Two small pins, pressed inward from opposite sides, lock a sliding tube in its guide. They must let go when the tube is pushed hard. Heights count outward from the tube's surface, which lies 9 mm from its axis.

- Notch in the tube: a cone with 45° flanks, 4.4 mm wide at the surface, 0.7 deep, with a flat floor.
- Guide: a reamed 5 mm hole through a bronze wall, from 0.06 to 3.
- Spring: a curved band, 0.6 mm thick, inner radius 12.6 mm about the tube's axis. It pushes each pin with 59 N, and a 3.3 mm hole in it must be kept on the pin.
- Both pins together hold at least 100 N along the tube, without counting on friction.
- Once free, the pins slide on the tube's hard-anodised surface.
- 400 pieces a year.

A 45° nose turns the spring's push into holding force one for one: 2 x 59 x tan 45° = 118 N, without friction. It also lets the pin climb out when the tube is pushed harder.

The nose goes 0.5 mm into the notch and ends in a flat of 3.4 mm. It stays 0.2 mm off the notch's floor, so the flanks carry the load. Once lifted, the pin rides on that flat and not on a point.

The body is 4.96 mm across and slides in the 5 mm hole. Its shoulder, at 3.35 mm, is where the curved band rests. A tail of 3 mm, 1 mm long, stands in the band's hole and keeps it in place.

Each pin is turned from C45 bar in one pass and parted off. Tumbling rounds the edge that slides on the tube.

The part in build123d (millimetres):

```python
"""Detent pin. It sits in its notch with the middle tube's face at z = 0, and goes in greased; its tail locates the spring."""

from math import sqrt
from build123d import *

MIDDLE_D = 18
NOTCH_D = 4.4
DETENT_D, DETENT_PLAY, DETENT_LIFT, DETENT_TAIL_D, DETENT_TAIL = 5, 0.04, 0.5, 3, 1  # two cone-nosed pins in the guide cap, and how deep they sit in the notches
BAND_R = 12.6


def outline(points, plane=Plane.XZ):
    """A closed sketch through points; a third number rounds that corner."""
    with BuildSketch(mode=Mode.PRIVATE) as sketch:
        Polygon(*[p[:2] for p in points], align=None)
        for p in points:
            if len(p) > 2 and p[2]:
                fillet(sketch.vertices().sort_by_distance((*p[:2], 0))[0], p[2])
    return plane * sketch.sketch


def turned(points):
    """A solid of revolution about Z from (radius, height) corners."""
    with BuildPart(mode=Mode.PRIVATE) as solid:
        revolve(outline(points), Axis.Z)
    return solid.part


DETENT_R = (DETENT_D - DETENT_PLAY) / 2
DETENT_SHOULDER = round(sqrt(BAND_R**2 - DETENT_R**2) - MIDDLE_D / 2, 2)
DETENT_NOSE = [(NOTCH_D / 2 - DETENT_LIFT, -DETENT_LIFT), (DETENT_R, DETENT_R - NOTCH_D / 2)]

tail, end = DETENT_TAIL_D / 2, DETENT_SHOULDER + DETENT_TAIL
with BuildPart() as pin:
    add(turned([(0, -DETENT_LIFT), *DETENT_NOSE, (DETENT_R, DETENT_SHOULDER), (tail, DETENT_SHOULDER), (tail, end), (0, end)]))

result = pin.part
```
